This part closes the rear of a forklift's hollow deck, holds its counterweight, and takes the pull when the machine is towed. Heights are from the deck's underside.

- The deck is 800 mm wide and 180 mm high. Its side sheets, 4 mm thick, end against this part, and so does the floor, whose top is at 23 mm.
- The counterweight, 128 kg of steel plates, stands on the floor just inside. Two M16 bolts hold it, 130 mm each side of the middle, at 100 mm.
- An M16 towing eye goes in the middle at 100 mm. The pull is 2 kN, straight back.
- The cabinet door's lower edge passes 10 mm above the deck.
- Rain and wet dust outside. One per machine, 20 a year.

Every neighbour here meets a flat face, so a flat plate does the whole job: 800 × 180 mm, laser-cut from S235, with no bend. It is welded to floor and side sheets and then coated with the deck.

Thickness follows from the tow. The counterweight bolts are no support, since they tie the plate only to loose weights; the pull enters the deck through the welded edges. Taken as a beam between the side sheets alone, 792 mm apart, the plate sees 2,000 × 792 / 4 = 396 N m. At 10 mm thick, less the hole, it has 2,708 mm³, which gives 146 MPa, against a yield of 235 MPa. The weld to the floor and the stiffness of the weights behind it lower that further.

The three holes are 17.5 mm, clearance for M16, in one row at 100 mm. The laser cuts them with the outline, so no drilling is needed. Through holes also keep threads out of a plate that will be welded and painted, and let the bolts pull the weights hard against it.

CAD program (CadQuery, mm):

```python
"""Deck back."""

import cadquery as cq

DECK_HALF = 400
DECK_UNDER = 490
DECK_TOP = 670
BACK_T = 10
WEIGHT_BOLT_Y = 130
WEIGHT_BOLT_Z = 590
TOW_EYE_Z = 590
CLEAR = {3: 3.4, 4: 4.5, 5: 5.5, 6: 6.6, 8: 9, 10: 11, 12: 13.5, 16: 17.5}

DECK_H = DECK_TOP - DECK_UNDER

back = (
    cq.Workplane("XY")
    .box(2 * DECK_HALF, DECK_H, BACK_T, centered=(True, False, False))
    .pushPoints([(side * WEIGHT_BOLT_Y, WEIGHT_BOLT_Z - DECK_UNDER) for side in (-1, 1)])
    .circle(CLEAR[16] / 2)
    .cutThruAll()
    .pushPoints([(0, TOW_EYE_Z - DECK_UNDER)])
    .circle(CLEAR[16] / 2)
    .cutThruAll()
)

result = back
```
